Behind the computer and monitor of a machine's control cabinet is a rear opening, 420 mm wide and 580 mm high with 8 mm corners, and it needs a lid that a technician can take off with one hand tool. From the opening's centre, six M4 nuts sit in the cabinet's back, 219 mm to either side at the middle and 260 mm above and below it; the back sheet ends 243 mm to either side and 313 mm above, and cable fittings begin 313 mm below. A metal lid here covers 230 V equipment, so an earth lead from the cabinet ends at an M6 weld stud on its inner face, 170 mm left of the centre as seen from the cabinet's front and 250 mm below it. Slight overpressure inside keeps stone dust out, so the lid must lie close but need not seal, and one is used in each of 200 cabinets a year.

With overpressure doing the sealing, a flat lid is enough: 1.5 mm DC01, laser-cut, without hinges, folds or gasket. Air that leaks out round its edge carries dust away from the opening.

It measures 456 x 616 mm, a lap of 18 mm on every side. The given nuts lie 9 mm outside the opening, so the screws fall in the middle of the lap. The lid stays 15 mm inside the back sheet's sides, 5 mm below its top edge and 5 mm above the cable fittings.

Three screws a side, 260 mm apart, draw the long edges down. The short edges have none and rely on the sheet's flatness. Holes are 4.5 mm for M4. Corners are rounded to 6 mm and edges broken by 0.3 mm, since the lid is carried by hand.

The earth stud is welded on after cutting and needs no hole, so the program leaves it out; its thread and collar must stay free of paint. The lead stays on the stud when the lid comes off, and needs enough slack for the lid to be set down beside the opening.

The part in build123d (millimetres):

```python
"""Hatch."""

import math
from build123d import *

UP = (0, 0, 1)
RIGHT = (1, 0, 0)
BACK = (0, 1, 0)
FRONT = (0, -1, 0)
ORIGIN = (0, 0, 0)


def both(size, middle=0):
    return (middle - size, middle + size)


def row(count, pitch, middle=0):
    return [middle + (k - (count - 1) / 2) * pitch for k in range(count)]


CLEAR = {3: 3.4, 4: 4.5, 5: 5.5, 6: 6.6, 8: 9, 10: 11}  # ISO 273, medium
SHEET = 1.5
EDGE_BREAK = 0.3
HATCH_W, HATCH_Z, HATCH_LAP = 420, (680, 1260), 18
HATCH_SCREWS = [(x, z) for x in both(HATCH_W / 2 + 9) for z in row(3, 260, sum(HATCH_Z) / 2)]


def at(point=ORIGIN, way=UP, x=None):
    """A place whose z points along way."""
    return Location(Plane(point, x or (BACK if abs(way[0]) == 1 else RIGHT), way))


def drill(points, way, d, depth):
    """Holes into the face that looks along way."""
    with Locations(*[at(p, way) for p in points]):
        Cylinder(d / 2, depth, align=(Align.CENTER, Align.CENTER, Align.MAX), mode=Mode.SUBTRACT)


def outline(plane, *corners):
    """A sketch through corners (u, v), or (u, v, radius)."""
    points = [c[:2] for c in corners]
    if sum(a[0] * b[1] - a[1] * b[0] for a, b in zip(points, points[1:] + points[:1])) < 0:
        points.reverse()
    with BuildSketch(plane) as sketch:
        Polygon(*points, align=None)
        for u, v, radius in (c for c in corners if len(c) == 3):
            fillet(sketch.vertices().sort_by_distance((u, v, 0))[0], radius)
    return sketch.sketch


def oblong(plane, u, v, radius):
    return outline(plane, (u[0], v[0], radius), (u[1], v[0], radius), (u[1], v[1], radius), (u[0], v[1], radius))


def break_edges(part, t, size, above=-math.inf):
    """Chamfers both sides of a sheet, t thick, along its outline and its openings, but not round holes; with above, from that height only."""
    if size:
        cut_faces = part.faces().filter_by(lambda f: f.area < t * f.outer_wire().length / 2)
        cut = {e: f for f in cut_faces for e in f.edges()}
        rim = [(e, f) for f in part.faces() - cut_faces for e in f.edges() if e in cut and not e.is_closed and e.center().Z > above - 0.01]
        chamfer([e for e, f in rim if abs(f.normal_at(e @ 0.5).dot(cut[e].normal_at(e @ 0.5))) < 0.5], size)


edge = EDGE_BREAK

middle = sum(HATCH_Z) / 2
with BuildPart() as part:
    extrude(oblong(Plane.XZ, both(HATCH_W / 2 + HATCH_LAP), both(HATCH_Z[1] - middle + HATCH_LAP), 6), amount=-SHEET)
    drill([(x, 0, z - middle) for x, z in HATCH_SCREWS], FRONT, CLEAR[4], SHEET)
    break_edges(part, SHEET, edge)

result = part.part
```
